The rotor core of an eight-pole servo motor is a stack 160 mm long, made of sheets. It carries surface magnets and passes torque to the shaft.

- Shaft: 45.04 mm diameter, with one keyway 6.35 wide and 2.5 deep.
- Magnets: eight rows of four, each 40 mm long, 4 thick, 40° wide, with an inner radius of 37.53 mm. They are bonded on and need locating sideways while the glue sets.
- The two middle packs of magnets must stand 7.5° round from the two end packs, to halve the cogging period. All four packs share the one keyway, and we want a single tool.
- Peak torque 85.8 N m; 5000 rpm.
- The field in the rotor is nearly steady.
- 1,920,000 sheets a year.

With a nearly steady field, 0.5 mm M400-50A is thin enough, and 320 sheets make the stack. They are stamped from strip with bonding varnish, first the bore and then the outline.

The outline is 75 mm across, with eight ribs 2.9 mm wide and 1.2 high. Magnets 40° wide at a 45° pitch leave 3.27 mm between them, so each rib locates its neighbours with about 0.2 mm of play a side. It stays far below the magnets' 4 mm.

The shift between packs comes from the key. The poles stand 3.75° off the tab, so a sheet turned over puts them 3.75° to the other side: 7.5° in all, from one die.

The 45 mm bore presses on the shaft. Its tab, 6.25 wide and 2.2 high, could carry the peak torque alone: about 4,000 N over the 160 x 2 mm in contact is 13 MPa.

The part in CadQuery (millimetres):

```python
"""Rotor lamination."""

import math
import cadquery as cq

SLOTS = 12
LAM_T = 0.5
POLES = 8
ROTOR_D, ROTOR_BORE = 75, 45
ROTOR_RIB_W, ROTOR_RIB_H = 2.9, 1.2
SKEW = 180 / math.lcm(SLOTS, POLES)  # half a cogging period between the middle packs and the end packs, which are turned over
KEY_W, KEY_DEEP = 6.35, 2.5


def rotor_outline():
    """Round, with a low rib between each two magnets; the poles stand half the skew off the key."""
    ribs = (
        cq.Workplane("XY")
        .polarArray(ROTOR_D / 2, 180 / POLES + SKEW / 2, 360, POLES)
        .rect(2 * ROTOR_RIB_H, ROTOR_RIB_W)
        .extrude(LAM_T)
    )
    return cq.Workplane("XY").circle(ROTOR_D / 2).extrude(LAM_T).union(ribs)


def rotor_bore():
    key = (
        cq.Workplane("XY")
        .center(0, ROTOR_BORE / 2)
        .rect(KEY_W - 0.1, 2 * KEY_DEEP - 0.6)
        .extrude(LAM_T)
    )
    return cq.Workplane("XY").circle(ROTOR_BORE / 2).extrude(LAM_T).cut(key)


result = rotor_outline().cut(rotor_bore())
```
